- Holds a ball screw's pair of locating bearings in their seat. One part serves two drives in a camera robot.
- Datum: the screw's axis and the seat's face.
- Bearings: 12 x 28 x 8 in one drive, 10 x 26 x 8 in the other. They stand 0.6 mm out of the seat. The inner rings, up to 17.1 mm across, turn and must stay free.
- The outer rings start at 23.7 and 21.7 mm across.
- Each seat has four M3 threads on a 27 mm square, tightened to 0.6 N m, about 1 kN each.
- Thrust: 1.3 kN at most.
- Neighbours: a motor's flank 18 mm from the axis in one drive, buffers 18.3 mm to both sides in the other. The motor shifts 0.5 mm each way to tension its belt, so its flank comes as near as 17.5 mm.
- Enclosed, greasy.
- 80 a year.

The rings stand proud of the seat, so a flat plate bears on them alone and all of the screws' 4 kN clamps the bearings, three times the thrust.

The neighbours allow a square of 35 mm. It leaves the motor 0.5 mm in its middle position and just touches it with the belt slack, which does no harm, as neither moves in use. The screw holes have 0.2 mm of play, so the plate is pushed away from the motor as it is screwed down, or it takes that much from the motor's shift. The bore is 22 mm: it covers the outer rings of both bearing sizes almost fully and stays 2.4 mm clear of the larger inner ring.

Bending sets the thickness. Across the bore only 13 mm of width remains. Two screws pull 2 kN there, 5.5 mm further out than the smaller ring's support: 11 N m over 13 × 4² / 6 = 34.7 mm³, about 317 MPa. S355 holds that at 4 mm. At 3 mm it would be 564 MPa and the plate would dish.

A laser cuts the outline, the bore and four 3.4 mm holes in one pass from sheet, with no machining after it.

CAD program (FreeCAD, mm):

```python
"""Retainer. Origin: on the screw's axis, on the face that bears on the rings, 0.6 mm out from the seat's face; z points away from the seat."""

import FreeCAD as App
import Part
from FreeCAD import Vector

CLEAR = {2: 2.4, 3: 3.4, 4: 4.5, 5: 5.5, 6: 6.6, 8: 9, 12: 13.5, 16: 17.5}


def grid(us, vs):
    return [(u, v) for u in us for v in vs]


def pair(u, about=0):
    return (about - u, about + u)


retainer_half, retainer_screws = 17.5, grid(pair(13.5), pair(13.5))
retainer_t = 4
retainer_bore = 22


def pad(width, height, radius, amount):
    """A rounded rectangle raised from the origin."""
    box = Part.makeBox(width, height, amount, Vector(-width / 2, -height / 2, 0))
    corners = [
        e for e in box.Edges
        if abs(e.Vertexes[0].X - e.Vertexes[1].X) < 1e-6
        and abs(e.Vertexes[0].Y - e.Vertexes[1].Y) < 1e-6
    ]
    return box.makeFillet(radius, corners)


def holes(points, d, depth):
    return [Part.makeCylinder(d / 2, depth, Vector(x, y, 0)) for x, y in points]


retainer = pad(2 * retainer_half, 2 * retainer_half, 3, retainer_t)
retainer = retainer.cut(holes([(0, 0)], retainer_bore, retainer_t))
retainer = retainer.cut(holes(retainer_screws, CLEAR[3], retainer_t))

result = retainer.removeSplitter()
Part.show(result)
```
